- Lid over the service opening in a welding robot's hand. Behind it are a motor plug and its lead.
- The opening is round, about 54 mm wide, in a flat milled face 74 mm across. The aluminium round it has four M3 threads on a 65 mm circle.
- It keeps out dust and spatter. It carries no load, but it will be knocked against work now and then.
- The hand is pushed into corners of frames, so the lid should stay low.
- Taken off whenever the motor or its lead is changed.
- 30 a year, and the hand should stay light.

For 30 small lids a year no mould pays, and a turned metal disc would be heavier. The cap is printed in PA12 powder, which is tough enough for knocks and needs no tool.

It is a plain disc of 74 mm, flush with the milled face. The rim is 3 mm thick and bears on a ring 10 mm wide. The middle rises to 5 mm, because that is the part that spans the opening. The raised part slopes off between 24 and 28 mm radius. The screw heads begin at about 30 mm, so they sit clear of the slope.

Four 3.4 mm holes on the 65 mm circle take M3 screws. The inside is flat and leaves all the room to the plug.

Hot spatter will mark nylon. I accept that: four screws and a cheap print make the cap a wearing part.

The model, in build123d:

```python
"""Wrist cap."""

import math
from build123d import *

CLEAR = {3: 3.4, 4: 4.5, 5: 5.5, 6: 6.6, 8: 9, 10: 11, 12: 13.5, 16: 17.5, 20: 22}
WRIST_CAP = 74
WRIST_CAP_CIRCLE = 65


def up(z, x=0, y=0):
    """A face that looks toward +z."""
    return Plane((x, y, z), x_dir=(1, 0, 0), z_dir=(0, 0, 1))


def circle_of(diameter, count, start=None):
    """A bolt circle; it straddles +x unless a start angle is given."""
    turns = [math.radians((180 / count if start is None else start) + 360 * k / count) for k in range(count)]
    return [(diameter / 2 * math.cos(a), diameter / 2 * math.sin(a)) for a in turns]


def rod(diameter, z0, z1, plane=Plane.XY):
    return Solid.make_cylinder(diameter / 2, z1 - z0, plane.offset(z0))


def turned(profile):
    """A solid of revolution about z, from (radius, z) corners."""
    return Solid.revolve(Face(Wire.make_polygon([(r, 0, z) for r, z in profile])), 360, Axis.Z)


def remove(*shapes):
    add(list(shapes), mode=Mode.SUBTRACT)


def drill(plane, spots, diameter, depth):
    remove(*[plane * Pos(x, y) * rod(diameter, -depth, 0) for x, y in spots])


with BuildPart() as part:
    add(turned([(0, 0), (WRIST_CAP / 2, 0), (WRIST_CAP / 2, 3), (28, 3), (24, 5), (0, 5)]))
    drill(up(3), circle_of(WRIST_CAP_CIRCLE, 4), CLEAR[3], 3)

result = part.part
```
